Front skin of an oven's control panel: the user presses five keys through it, and no flux or cleaning alcohol may get in at the keys.

The panel is painted 1 mm steel, 310 wide and 85 high. x runs from its centre, v up from its lower edge.

- Five square holes of 14.5 mm at v 19, with centres at x 42.5, 63, 83.5, 104 and 124.5. In each, a switch button stands 0.5 mm proud of the steel; it needs 1 N and travels 0.25 mm.
- Display hole 72 x 41 at x 85, v 51.5, whose steel edge should be hidden.
- Two lamps at x 19.5, v 31.5 and 59.5: 10 mm barrels, with 12 mm heads that seat on this part.
- A finger should need no more than about 5 N.

3,000 a year.

Separate buttons would leave gaps at five holes and add at least five pieces. One film that runs unbroken over the keys seals them and costs little, so I choose polycarbonate film, 0.254 mm thick, a stock keypad gauge that bends easily over such small travel.

Each key is a pillow 14 mm square, formed 0.5 mm high with sloping sides. The height matches the button that stands proud of the steel; a flat film would be pushed up by it and could hold the switch down. The pillows are formed over a tool first. Then the outline and openings are routed, so they lie true to the keys.

The film is 286 x 69 mm with 4 mm corners, inside the panel's edges, and its own adhesive holds it to the paint. Its display opening is 71 x 40 mm, which covers the steel's edge by 0.5 mm all round. The lamps get 10.2 mm holes, hidden under their heads. The force at the finger still has to be tested.

The part in FreeCAD (millimetres):

```python
"""Overlay. One film, unbroken over the keys; the panel's paint and the film's adhesive give each key's pillow its play over the switch."""

import FreeCAD as App
import Part
from FreeCAD import Vector

STEEL = 1.0
OVERLAY_W, OVERLAY_H, OVERLAY_R, OVERLAY_V = 286, 69, 4, 42
OVERLAY_T = 0.254  # stock 10 mil keypad film
SCREEN_X, SCREEN_V, SCREEN_W, SCREEN_H = 85, 51.5, 71, 40
LAMPS = [(19.5, 59.5), (19.5, 31.5)]
LAMP_HOLE = 10.2
KEY_W = 14
KEY_PITCH = 20.5
KEY_X = 83.5
KEY_V = 19
KEYS = [(KEY_X + k * KEY_PITCH, KEY_V) for k in range(-2, 3)]
KEY_PROUD, KEY_R = 0.5, 1  # the keys are pillows in the overlay's film


def rounded_rectangle(x, y, z, w, h, r):
    x0, x1 = x - w / 2, x + w / 2
    y0, y1 = y - h / 2, y + h / 2
    up = Vector(0, 0, 1)
    return Part.Wire([
        Part.makeLine(Vector(x0 + r, y0, z), Vector(x1 - r, y0, z)),
        Part.makeCircle(r, Vector(x1 - r, y0 + r, z), up, 270, 360),
        Part.makeLine(Vector(x1, y0 + r, z), Vector(x1, y1 - r, z)),
        Part.makeCircle(r, Vector(x1 - r, y1 - r, z), up, 0, 90),
        Part.makeLine(Vector(x1 - r, y1, z), Vector(x0 + r, y1, z)),
        Part.makeCircle(r, Vector(x0 + r, y1 - r, z), up, 90, 180),
        Part.makeLine(Vector(x0, y1 - r, z), Vector(x0, y0 + r, z)),
        Part.makeCircle(r, Vector(x0 + r, y0 + r, z), up, 180, 270),
    ])


def overlay_outline():
    outline = Part.Face(rounded_rectangle(0, OVERLAY_V, 0, OVERLAY_W, OVERLAY_H, OVERLAY_R))
    openings = [Part.Face(rounded_rectangle(SCREEN_X, SCREEN_V, 0, SCREEN_W, SCREEN_H, STEEL))]
    for x, v in LAMPS:
        openings.append(Part.Face(Part.Wire(Part.makeCircle(LAMP_HOLE / 2, Vector(x, v, 0)))))
    return outline.cut(openings)


def key_pillow():
    # the sides lean in at 45 degrees
    top_w = KEY_W - 2 * KEY_PROUD
    base = rounded_rectangle(0, 0, 0, KEY_W, KEY_W, KEY_R)
    top = rounded_rectangle(0, 0, KEY_PROUD, top_w, top_w, KEY_R - KEY_PROUD)
    return Part.makeLoft([base, top], True, True)


pillow = key_pillow()
overlay = overlay_outline().extrude(Vector(0, 0, OVERLAY_T))
overlay = overlay.fuse([pillow.translated(Vector(x, v, OVERLAY_T)) for x, v in KEYS]).removeSplitter()
overlay = overlay.cut([pillow.translated(Vector(x, v, 0)) for x, v in KEYS]).removeSplitter()

result = overlay
Part.show(result)
```
